Where a robot's cable harness enters the pedestal, it twists as the arm moves, and this anchor must keep that motion from the plugs below. The tied harness is a 25 mm bundle hanging straight down; all sizes count from its axis and from the underside of the deck above. Two 3.4 mm holes pass through the 8 mm deck, 3.5 mm to the rear of the axis and 10 mm to each side. Two 4.8 mm wide cable ties hold the bundle at depths of 70 and 78 mm. A motor with its plugs begins 35 mm in front of the axis, and the harness's own entry hole 15 mm behind it. I estimate a side pull of 20 N at the ties. It is dry inside, and 1,000 robots are built a year.

The ties sit far below the deck, so I need a foot against the deck and a leg down to them. One strip of 2 mm DC01 steel with a single bend gives both. It is laser-cut, bent, tapped and zinc plated.

The leg runs down in front of the bundle with its face 12.5 mm from the axis, so the harness lies against it without being pushed aside. It is 28 mm wide and 85 mm long. At each tie a pair of notches, 6 mm wide and 4 mm deep, stops the tie from sliding. At 20 N and 78 mm the bend sees 1.6 N m, or 84 MPa on 28 x 2 mm.

The foot ends 9.5 mm behind the axis, which keeps it out of the entry hole. Its two M3 threads are in the sheet itself, so the screws go in from above and nobody has to hold a nut inside.

The model, in build123d:

```python
"""Harness anchor, drawn upside down: z = 0 is the deck's underside and z runs down from it along the bundle's axis, with +x to the front."""

import math
from build123d import *

PANEL = 2


def polar(radius, angle):
    return radius * math.cos(math.radians(angle)), radius * math.sin(math.radians(angle))


def both(*places):
    """Each place and its twin across the centre line."""
    return [(x, side * y) for x, y in places for side in (1, -1)]


BUNDLE_DIA = 25
TIE_DROPS = (70, 78)
ANCHOR_HALF, ANCHOR_LEG, ANCHOR_TOE, ANCHOR_NOTCH = 14, 85, 6, (6, 4)  # the foot ends a toe past its holes; the notches' width and depth
ANCHOR_HOLES = both((-3.5, 10))


def folded(start, end, thick, reach, down=False, angle=90):
    """A bend of one thickness' radius and its flange, on the edge start to end of a sheet that lies to the left of it."""
    way = (Vector(end) - Vector(start)).normalized()
    across = Plane(origin=(*start, 0), x_dir=(way.Y, -way.X, 0), z_dir=-way)
    side, centre = (-1, -thick) if down else (1, 2 * thick)
    inner, outer = [[Vector(0, centre) + polar(radius, side * (turn - 90)) for turn in (0, angle / 2, angle)] for radius in (thick, 2 * thick)]
    leg = Vector(polar(reach, side * angle))
    with BuildPart() as flange:
        with BuildSketch(across):
            with BuildLine():
                ThreePointArc(*inner)
                Polyline(inner[2], inner[2] + leg, outer[2] + leg, outer[2])
                ThreePointArc(*outer)
                Line(inner[0], outer[0])
            make_face()
        extrude(amount=-math.dist(start, end))
    return flange.part


def cornered(corners):
    with BuildSketch() as outline:
        Polygon(*[c[:2] for c in corners], align=None)
        for x, y, radius in corners:
            if radius:
                fillet(outline.vertices().sort_by_distance((x, y, 0))[0], radius)
    face = outline.sketch.faces()[0]
    return face if face.normal_at().Z > 0 else -face


def pierced(outline, thick, *holes):
    """A flat sheet with groups of round holes (diameter, places)."""
    with BuildPart() as sheet:
        with BuildSketch():
            add(outline)
            for diameter, places in holes:
                with Locations(places):
                    Circle(diameter / 2, mode=Mode.SUBTRACT)
        extrude(amount=thick)
    return sheet.part


ANCHOR_BEND = BUNDLE_DIA / 2 - PANEL


def anchor_foot(bend, holes):
    toe = holes[0][0] + math.copysign(ANCHOR_TOE, holes[0][0] - bend)
    return cornered([(bend, ANCHOR_HALF, 0), (bend, -ANCHOR_HALF, 0), (toe, -ANCHOR_HALF, 3), (toe, ANCHOR_HALF, 3)])


bend = ANCHOR_BEND
holes = ANCHOR_HOLES
leg = folded((ANCHOR_BEND, -ANCHOR_HALF), (ANCHOR_BEND, ANCHOR_HALF), PANEL, ANCHOR_LEG - 2 * PANEL)

with BuildPart() as strip:
    add(pierced(anchor_foot(bend, holes), PANEL, (3, holes)))
    add(leg)
    with Locations([(BUNDLE_DIA / 2, side * ANCHOR_HALF, z) for z in TIE_DROPS for side in (1, -1)]):
        Box(3 * PANEL, 2 * ANCHOR_NOTCH[1], ANCHOR_NOTCH[0], mode=Mode.SUBTRACT)

result = strip.part
```
